Needed: the middle section of a hollow motor that turns a robot's tool. It holds the stator and joins two bearing seats. Datum: motor axis, z = 0 on the lower seat's face.

- Lower seat: a spigot 49.96 mm across enters 2 mm from below.
- Upper seat: its face lies at z 31, and a 50 mm spigot enters 2 mm from above.
- Stator: stack 50 mm across from z 8 to 22, to be bonded in; windings 45.6 mm across reach 4 mm beyond each end. Its leads leave sideways at z 25.5, at 150°, in a bundle up to 6 mm wide.
- Four M4 screws run through the whole motor on a 64 mm circle, at 165° and every 90° from there.
- Peak torque 0.96 N m; the stator's heat must get out.
- Outside at most 78 mm across.
- Yearly need: 1,000.

Everything here is round about one axis, so this is a turned tube, 74 mm across and 31 mm long. Aluminium 6061 carries the stator's heat outward.

From above, the bore is 50.05 mm and runs down to a step at z 8. The stator drops in and stands on the step, which fixes its height while the adhesive sets in the 0.025 mm gap. The torque puts only 38 N on 2,200 mm² of bond. The step's 47.6 mm bore passes the windings with 1 mm to spare. Below it the bore opens to 50 mm for the lower seat's spigot; the upper seat uses the top of the stator's bore.

The wall is 12 mm thick, which leaves 2.7 mm outside the four 4.5 mm screw holes. A notch 8 mm wide and 9 mm deep is milled into the top rim at 150° for the leads. Being open upward, it lets the wired stator go straight in, and it stays 2 mm clear of the nearest screw hole.

The part in CadQuery (millimetres):

```python
"""Motor housing. The lower seat's face is at z = 4 here, so every height is 4 more than in the brief."""

import cadquery as cq

CLEAR_M4 = 4.5
RING_PCD = 64
LEAD_ANGLE = 150
TIE_ANGLE = 165
TIE_SCREWS = 4
MOTOR_D = 74
STATOR_D = 50
HOUSING_Z = 4
HOUSING_TOP = 35
LEAD_NOTCH_W = 8
LEAD_NOTCH_H = 9
SEAT_DEPTH = 2.5
LIP_D = 47.6
STATOR_BORE_D = STATOR_D + 0.05
STATOR_BORE_DEPTH = 23
EDGE = 0.3

bottom = cq.Workplane("XY", origin=(0, 0, HOUSING_Z))
top = cq.Workplane("XY", origin=(0, 0, HOUSING_TOP))

# The wall, with a lip between the lower seat and the stator's bore
housing = (
    bottom.circle(MOTOR_D / 2).circle(LIP_D / 2).extrude(HOUSING_TOP - HOUSING_Z)
    .cut(bottom.circle(STATOR_D / 2).extrude(SEAT_DEPTH))
    .cut(top.circle(STATOR_BORE_D / 2).extrude(-STATOR_BORE_DEPTH))
)

# Every sharp edge chamfered: both ends, then the lip
housing = housing.faces("<Z or >Z").edges().chamfer(EDGE)
housing = housing.edges(cq.selectors.RadiusNthSelector(0)).chamfer(EDGE)

# Tie screws
housing = housing.cut(
    top.polarArray(RING_PCD / 2, TIE_ANGLE, 360, TIE_SCREWS)
    .circle(CLEAR_M4 / 2)
    .extrude(-HOUSING_TOP)
)

# A radial slot through the wall on one side
notch = (
    cq.Workplane("XY", origin=(0, 0, HOUSING_TOP - LEAD_NOTCH_H))
    .box(MOTOR_D, LEAD_NOTCH_W, LEAD_NOTCH_H, centered=(False, True, False))
    .rotate((0, 0, 0), (0, 0, 1), LEAD_ANGLE)
)

result = housing.cut(notch)
```
